This piece carries a chip socket's other parts, soldered to a glass-epoxy board that works at up to 150 °C. Datum: socket centre, x across, y lengthwise; z from 3.3 mm below the board's face.

- Board: locating holes for 1.5 and 1.2 mm pegs at x -8.2 and 8.2; flux must rinse out.
- Contacts: 24 an end, 0.2 thick, 0.5 apart. Feet at z 4.7 to 5.25, outward from y 6.4; anchors, 0.9 over barbs, at y 7.5, 9.0 and 10.5 in turn.
- Seat: underside at z 12.0; central air window, 2 x 1.5; 1.5 mm holes at y ±3.5; walls outside y 6 reach z 5.25; inward hooks, 1.45 wide, reach x ±5.15 at z 7.2.
- Cover: drops 2 mm to z 12.9 with 40 N; its sides, beyond x ±7.25 and within y ±7.6, drop to z 10.0. Legs, 1.4 wide, at x ±8.4, y 11.3 to 12.3, hook out to y 12.95 at z 8.4.
- Springs: 1.3 diameter at x ±8.5, y ±9.25, from z 4.8.
- Quarter-millimetre plastic fills only where low.
- 50,000 a year.

The base must survive soldering and grow with the board, so I mould it in PPS with 40 % glass. It is a tray with a 1.1 mm floor and four corner towers, whose tops at z 12.9 stop the cover. The ends stay open for the contacts.

Ribs 0.26 mm thick leave slits of 0.24 mm for the 0.2 mm contacts. They stand only 0.6 mm off the floor, enough to part the feet and low enough to fill. Each anchor hole is 0.7 mm long, so the barbs bite 0.1 mm at each end.

A hollow deck carries the seat, and two 1.4 mm dowels locate it. Notches in its sides catch the seat's hooks by 0.32 mm. The cover's legs run in channels with room to bend inward, and the ledges below them open downward, so the mould needs no slides. Deep pockets guide the springs.

Four stand-offs hold the underside 0.3 mm off the board for rinsing.

The model, in CadQuery:

```python
"""Base."""

import cadquery as cq

LENGTH, WIDTH, CORNER_R = 28, 20, 0.4
BOARD_Z = 3.3
STROKE = 2
DRAFT, PLAY, WALL, ROOT_R = 0.5, 0.1, 1.1, 0.3
LEAN = 3  # of edges along which the halves of a mould shut on each other
PITCH, ROW = 0.5, 24
FLOOR_Z = 13.1
WINDOW_W = 2
WINDOW_L = 1.5
CLIP_W = 1.45
CLIP_Z = 7.2
CLIP_PLAY = 0.15
CLIP_LIFT = 0.15
DOWEL_D, DOWEL_H, DOWEL_Y = 1.4, 0.6, 3.5
END_UNDER_Z = 14.9
POST_Y = 7.6
PORT_L = 1.2
PORT_AT = (8.5, 12.8)
LEG_W, LEG_T, HOOK_Z = 1.4, 0.9, 8.4  # tapered legs
LEG_X, LEG_Y = PORT_AT[0] - PLAY, PORT_AT[1] - PORT_L / 2
BARB = 0.65
CAM_W = 12.8
BASE_L, UNDER_Z, SIDE_Z, TRAY_Y, TRAY_R = 27.3, 3.6, 9.5, 7.4, 0.5
BED_Z, DECK_Z, TOWER_Z = UNDER_Z + WALL, FLOOR_Z - WALL, END_UNDER_Z - STROKE
TRENCH_W, DECK_W, DECK_L, DECK_DRAFT = CAM_W, 11.4, 11.6, 5
SLIT = 0.24  # formed by ground blades, and held to 0.01
LEAD_IN = (0.2, 0.07)  # bevel on the rims of the ribs
RIB = [(TRAY_Y, 4.4), (13.5, 4.4), (13.4, 5.3), (TRAY_Y, 5.3)]
RIB_FLANK = [  # the rib's outline, drawn in by the bevel
    (TRAY_Y + LEAD_IN[0], 4.4 + LEAD_IN[0]),
    (13.2765, 4.4 + LEAD_IN[0]),
    (13.221, 5.3 - LEAD_IN[0]),
    (TRAY_Y + LEAD_IN[0], 5.3 - LEAD_IN[0]),
]
GUIDE_PLAY, LEG_PLAY = 0.15, 0.4  # of the cover's frame between the towers, and round its hooks
CHANNEL_W, CHANNEL_L, CHANNEL_Y = LEG_W + 2 * PLAY, 1.9, 11.8  # leaves a leg room to bend as its hook passes
STANDOFF_D = 1.6
PEGS = [(-8.2, 1.5), (8.2, 1.2)]  # x and diameter: unlike, so that they key pin 1 on the board
ANCHOR_W = 0.7
TAIL_ROWS = {"Inner contact": 7.5, "Middle contact": 9, "Outer contact": 10.5}  # for plated holes of 0.7 at 1.5 along a row
SPRING_AT, SPRING_Z, POCKET_D = (8.5, 9.25), 4.8, 1.6
CONTACT_X = [(i - (ROW - 1) / 2) * PITCH for i in range(ROW)]


def up_from(z):
    return cq.Workplane("XY", origin=(0, 0, z))


def down_from(z, tool):
    """Turn a tool that stands on the origin over, to hang from z."""
    return tool.rotate((0, 0, 0), (1, 0, 0), 180).translate((0, 0, z))


def corners(x, y):
    return [(sx * x, sy * y) for sy in (1, -1) for sx in (1, -1)]


def rounded(width, length, radius):
    return cq.Sketch().rect(width, length).vertices().fillet(radius)


def contact_places(name):
    """Every third slit of both ends."""
    first = list(TAIL_ROWS).index(name)
    y = TAIL_ROWS[name]
    return [(end * x, end * y) for end in (1, -1) for x in CONTACT_X[first::len(TAIL_ROWS)]]


def comb():
    """A rib on each side of every contact, bevelled to lead it in."""
    straight = (PITCH - SLIT) / 2 - LEAD_IN[1]
    bevel = (
        cq.Workplane("YZ", origin=(straight, 0, 0))
        .polyline(RIB).close()
        .workplane(offset=LEAD_IN[1])
        .polyline(RIB_FLANK).close()
        .loft(ruled=True)
    )
    rib = (
        cq.Workplane("YZ")
        .polyline(RIB).close()
        .extrude(straight)
        .union(bevel)
        .mirror("YZ", union=True)
        .mirror("XZ", union=True)
    )
    places = [((i - ROW / 2) * PITCH, 0) for i in range(ROW + 1)]
    return cq.Workplane("XY").pushPoints(places).eachpoint(lambda place: rib.val().moved(place))


def hook_rooms():
    """The rooms in the base's corners, under the ledges that catch the cover's hooks."""
    return (
        up_from(UNDER_Z)
        .pushPoints(corners(LEG_X + LEG_W / 2, LEG_Y + BARB))
        .rect(2 * (LEG_W + LEG_PLAY), 2 * (LEG_T + BARB + LEG_PLAY))
        .extrude(HOOK_Z - UNDER_Z, taper=LEAN)
    )


# Tray with four corner towers
base = up_from(UNDER_Z).placeSketch(rounded(WIDTH, BASE_L, CORNER_R)).extrude(TOWER_Z - UNDER_Z, taper=DRAFT)
guide = up_from(0).rect(2 * WIDTH, 2 * (POST_Y + GUIDE_PLAY)).extrude(TOWER_Z - SIDE_Z, taper=DRAFT)
base = base.cut(down_from(TOWER_Z, guide))
tray = (
    up_from(0)
    .placeSketch(rounded(WIDTH - 2 * WALL, 2 * TRAY_Y, 2 * TRAY_R))
    .extrude(SIDE_Z - BED_Z, taper=DRAFT)
)
base = base.cut(down_from(SIDE_Z, tray))

# Hollow deck under the seat, notched for the seat's hooks
base = base.union(up_from(BED_Z).rect(DECK_W, DECK_L).extrude(DECK_Z - BED_Z, taper=DECK_DRAFT))
base = base.edges().filter(lambda e: abs(e.Center().z - BED_Z) < PLAY).fillet(TRAY_R)
base = base.cut(
    up_from(UNDER_Z)
    .rect(DECK_W - 2 * WALL, DECK_L - 2 * WALL)
    .extrude(DECK_Z - WALL - UNDER_Z, taper=DECK_DRAFT)
)
base = base.cut(
    up_from(UNDER_Z)
    .rect(DECK_W + 2 * TRAY_R, CLIP_W + CLIP_PLAY)
    .extrude(CLIP_Z + CLIP_LIFT - UNDER_Z, taper=DRAFT)
)

# Air shaft under the middle window
shaft = up_from(0).rect(WINDOW_W + 2 * WALL, WINDOW_L + 2 * WALL).extrude(DECK_Z - UNDER_Z, taper=DRAFT)
base = base.union(down_from(DECK_Z, shaft))
base = base.edges().filter(lambda e: abs(e.Center().z - (DECK_Z - WALL)) < 0.01).fillet(ROOT_R)
base = base.cut(
    up_from(UNDER_Z).rect(WINDOW_W + PLAY, WINDOW_L + PLAY).extrude(DECK_Z - UNDER_Z, taper=DRAFT)
)

# Dowels for the seat, and channels for the cover's legs
base = base.union(
    up_from(DECK_Z)
    .pushPoints([(0, -DOWEL_Y), (0, DOWEL_Y)])
    .circle(DOWEL_D / 2)
    .extrude(DOWEL_H, taper=DECK_DRAFT)
)
channels = (
    up_from(0)
    .pushPoints(corners(LEG_X, CHANNEL_Y))
    .rect(CHANNEL_W, CHANNEL_L)
    .extrude(TOWER_Z - HOOK_Z, taper=LEAN)
)
base = base.cut(down_from(TOWER_Z, channels)).cut(hook_rooms())

# Spring pockets
pockets = (
    up_from(0)
    .pushPoints(corners(*SPRING_AT))
    .circle(POCKET_D / 2)
    .extrude(TOWER_Z - SPRING_Z, taper=DRAFT)
)
base = base.cut(down_from(TOWER_Z, pockets))

# Trenches for the contacts, with ribs between them and an anchor hole for each
trench_y = (LENGTH + DECK_L) / 2 + TRAY_R
trenches = (
    up_from(0)
    .pushPoints([(0, -trench_y), (0, trench_y)])
    .rect(TRENCH_W, LENGTH)
    .extrude(TOWER_Z - BED_Z, taper=DRAFT)
)
base = base.cut(down_from(TOWER_Z, trenches)).union(comb())
base = base.cut(
    up_from(UNDER_Z)
    .pushPoints([place for name in TAIL_ROWS for place in contact_places(name)])
    .rect(SLIT, ANCHOR_W)
    .extrude(WALL)
)

# Stand-offs and board pegs
base = base.union(
    up_from(UNDER_Z)
    .pushPoints(corners(*SPRING_AT))
    .circle(STANDOFF_D / 2)
    .extrude(BOARD_Z - UNDER_Z)
)
for x, d in PEGS:
    base = base.union(up_from(0).center(x, 0).circle(d / 2).extrude(UNDER_Z))
base = base.edges("<Z").chamfer(2 * PLAY)

result = base
```
